Join a robot's elbow drive to its forearm, which runs square to the elbow axis. Datum: the centre of the elbow's seam face.

The elbow, 90 mm across, lands on it with a 65 mm pilot, 4 mm high, eight M4 screws reaching in 7 mm and a 3 mm dowel 90° anticlockwise from the forearm, seen from the elbow, midway between two screws, all on a 73 mm circle. The forearm's axis lies 53 mm behind the face, and its tube, 79.4 mm outside, starts 58.2 mm from the elbow axis. The tube has a 72 mm bore, 9.8 mm deep. On its floor are eight M4 threads on a 34 mm circle, shifted 8 mm toward the elbow's seam, round a 25 mm cable hole, and a 3 mm dowel 31 mm off the axis. One thread lies nearest the seam; the dowel stands square to the shift, on the side opposite the elbow's dowel.

Those screws, 3.3 kN each, are tightened by torque wrench before the elbow is fitted. Bending is 105 N m. Yearly: 1,000. Our dies have no side slides.

A curved hollow can't be drawn from a die without slides, so the bend is sand cast in A356 on one core and machined at both ends. The skin sweeps a quarter turn and narrows from 89.4 to 79.4 mm, so it lies 0.3 mm inside the elbow's skin and meets the forearm's without a step. The wall is 4.5 mm.

At the elbow end the rim is 13 mm deep, which takes M4 threads 8.5 mm long with their drilled ends. Its opening is 62 mm wide. Through it the wrench reaches all eight forearm screws, thanks to their shift toward that side.

At the forearm end a spigot, 71.95 mm across and 10 mm long, centres the tube and bears on its floor. The screw heads sit on a milled seat with 8 mm of metal under them. At 105 N m the worst screw is pulled by 105 / (8 × 0.017 / 2) = 1.5 kN, less than half its preload.

The part in FreeCAD (millimetres):

```python
"""Elbow bend."""

import math
import FreeCAD as App
import Part
from FreeCAD import Vector

PITCH = {2.5: 0.45, 3: 0.5, 4: 0.7, 5: 0.8, 6: 1.0}
CLEAR = {2.5: 2.9, 3: 3.4, 4: 4.5, 5: 5.5, 6: 6.6}
SLIP = 0.05
LEAD_IN = 0.5
EDGE_BREAK = 0.3
TAP_ROOM = 2  # pitches of drilled hole under a tap
DOWEL_L = 8
DOWEL_TIGHT = 2.98
DOWEL_FREE = 3.02
DOWEL_ANGLE = 90
REAM_STOCK, REAM_ROOM = 0.2, 1
EIGHT = [22.5 + 45 * k for k in range(8)]  # on this part, the elbow's threads
BETWEEN = [45 * k for k in range(8)]
PORT_STEP = 0.6
PILOT_DEPTH = 4.5
PORT_LIP = 1.5
POCKET_BLEND = 2.5


class Size:
    """One of the two joint sizes."""

    def __init__(self, d, port_x, port_pcd, port_thread, pilot_d):
        self.port_d = d - PORT_STEP
        self.port_x = port_x
        self.port_pcd = port_pcd
        self.port_thread = port_thread
        self.pilot_d = pilot_d
        self.port_tap = 2 * port_thread + 0.5


LARGE = Size(d=90, port_x=53, port_pcd=73, port_thread=4, pilot_d=65)
SMALL = Size(d=80, port_x=48, port_pcd=62, port_thread=3, pilot_d=52)
FOOT_T = 5
SEAT_DEPTH = 2
BEND_DROP, BEND_RUN, BEND_R = LARGE.port_x, 58, 48
BEND_WALL, BEND_LIP, BEND_NECK, BEND_THROAT = 4.5, 13, 7, 62
SPIGOT_D = 72
SPIGOT_L = 10
SPIGOT_FLOOR = 8
ROOT_PCD = 34
ROOT_BORE = 25
ROOT_SEAT = 42
ROOT_SHIFT = 8  # screws and cable hole lie off the forearm's axis, toward the bend's open end, through which a torque wrench reaches every head
ROOT_DOWEL = 270


def pos(x, y, z):
    return App.Placement(Vector(x, y, z), App.Rotation())


def on_circle(r, angle, z=0.0):
    return (r * math.cos(math.radians(angle)), r * math.sin(math.radians(angle)), z)


def circle_of(pcd, angles, face):
    """Places on a bolt circle of a face."""
    return [face * pos(*on_circle(pcd / 2, a)) for a in angles]


def sink(part, places, d, depth):
    """Flat-bottomed holes, down from each place."""
    hole = Part.makeCylinder(d / 2, depth, Vector(0, 0, -depth))
    return part.cut([hole.transformed(place.toMatrix()) for place in places])


def tapped(part, places, d, depth):
    """Blind threads, with the drilled hole under them."""
    pitch = PITCH[d]
    part = sink(part, places, d, depth)
    return sink(part, places, d - pitch, depth + TAP_ROOM * pitch)


def reamed(part, places, d, depth):
    part = sink(part, places, d, depth)
    return sink(part, places, round(d) - REAM_STOCK, depth + REAM_ROOM)


def flat_faces(shape):
    return [face for face in shape.Faces if isinstance(face.Surface, Part.Plane)]


def flat_edges(shape):
    return [edge for face in flat_faces(shape) for edge in face.Edges]


def break_ends(part):
    """Breaks the edges of a skin's flat ends."""
    return part.makeChamfer(EDGE_BREAK, flat_edges(part))


def coupling_holes(part, face, s):
    """Eight threads and a dowel hole, for an output flange or an arm tube."""
    part = tapped(part, circle_of(s.port_pcd, EIGHT, face), s.port_thread, s.port_tap)
    return reamed(part, circle_of(s.port_pcd, [DOWEL_ANGLE], face), DOWEL_TIGHT, DOWEL_L / 2)


def pilot_bore(part, face, d, depth):
    part = sink(part, [face], d, depth)
    cone = Part.makeCone(d / 2, d / 2 + LEAD_IN, LEAD_IN, Vector(0, 0, -LEAD_IN))
    return part.cut(cone.transformed(face.toMatrix()))


BEND_END = App.Placement(Vector(BEND_RUN, 0, -BEND_DROP), App.Rotation(Vector(0, 1, 0), 90))
SPIGOT_END = BEND_END * pos(0, 0, SPIGOT_L)
SPIGOT_EYE = SPIGOT_END * pos(-ROOT_SHIFT, 0, 0)


def bend_skin(wall=0.0):
    """A quarter turn that narrows from the elbow's diameter to the forearm's."""
    lead, run, steps = BEND_DROP - BEND_R, BEND_RUN - BEND_R, 12
    sections = []
    for turn in (math.pi / 2 * k / steps for k in range(steps + 1)):
        centre = Vector(BEND_R * (1 - math.cos(turn)), 0, -lead - BEND_R * math.sin(turn))
        d = LARGE.port_d + (SMALL.port_d - LARGE.port_d) * math.sin(turn) ** 2
        section = Part.Wire(Part.makeCircle(d / 2 - wall))
        section.Placement = App.Placement(centre, App.Rotation(Vector(0, 1, 0), -math.degrees(turn)))
        sections.append(section)
    bend = Part.makeLoft(sections, True, False, False, 8)
    top, end = sorted(flat_faces(bend), key=lambda face: face.CenterOfMass.x)
    bend = bend.fuse(top.extrude(Vector(0, 0, lead))).removeSplitter()
    return bend.fuse(end.extrude(Vector(run, 0, 0))).removeSplitter()


def bend_room():
    """The cored hollow between the lip at the elbow and the neck at the forearm."""
    size = 200
    keep = Part.makeBox(size, size, size,
                        Vector(BEND_RUN - BEND_NECK - size, -size / 2, -BEND_LIP - size))
    room = bend_skin(BEND_WALL).common(keep)
    return room.makeFillet(POCKET_BLEND, flat_edges(room))


skin, room, r = bend_skin(), bend_room(), (SPIGOT_D - SLIP) / 2
spigot = Part.makeCylinder(r, SPIGOT_L)
spigot = spigot.makeChamfer(LEAD_IN, [e for e in spigot.Edges if e.CenterOfMass.z > SPIGOT_L - 0.01])

elbow = App.Placement()
part = break_ends(skin)
part = part.cut(room)
part = sink(part, [elbow], LARGE.pilot_d - 2 * PORT_LIP, BEND_LIP + 1)
part = pilot_bore(part, elbow, LARGE.pilot_d, PILOT_DEPTH)
part = coupling_holes(part, elbow, LARGE)
part = part.fuse(spigot.transformed(BEND_END.toMatrix())).removeSplitter()
part = sink(part, [SPIGOT_END * pos(0, 0, -SPIGOT_FLOOR - SEAT_DEPTH)], BEND_THROAT, SPIGOT_L + BEND_NECK - SPIGOT_FLOOR)
part = sink(part, [SPIGOT_EYE * pos(0, 0, -SPIGOT_FLOOR)], ROOT_SEAT, SEAT_DEPTH)
part = pilot_bore(part, SPIGOT_EYE, ROOT_BORE, SPIGOT_FLOOR)
part = sink(part, circle_of(ROOT_PCD, BETWEEN, SPIGOT_EYE), CLEAR[4], SPIGOT_FLOOR)
part = reamed(part, circle_of(SMALL.port_pcd, [ROOT_DOWEL], SPIGOT_END), DOWEL_FREE, FOOT_T)

result = part.removeSplitter()
Part.show(result)
```
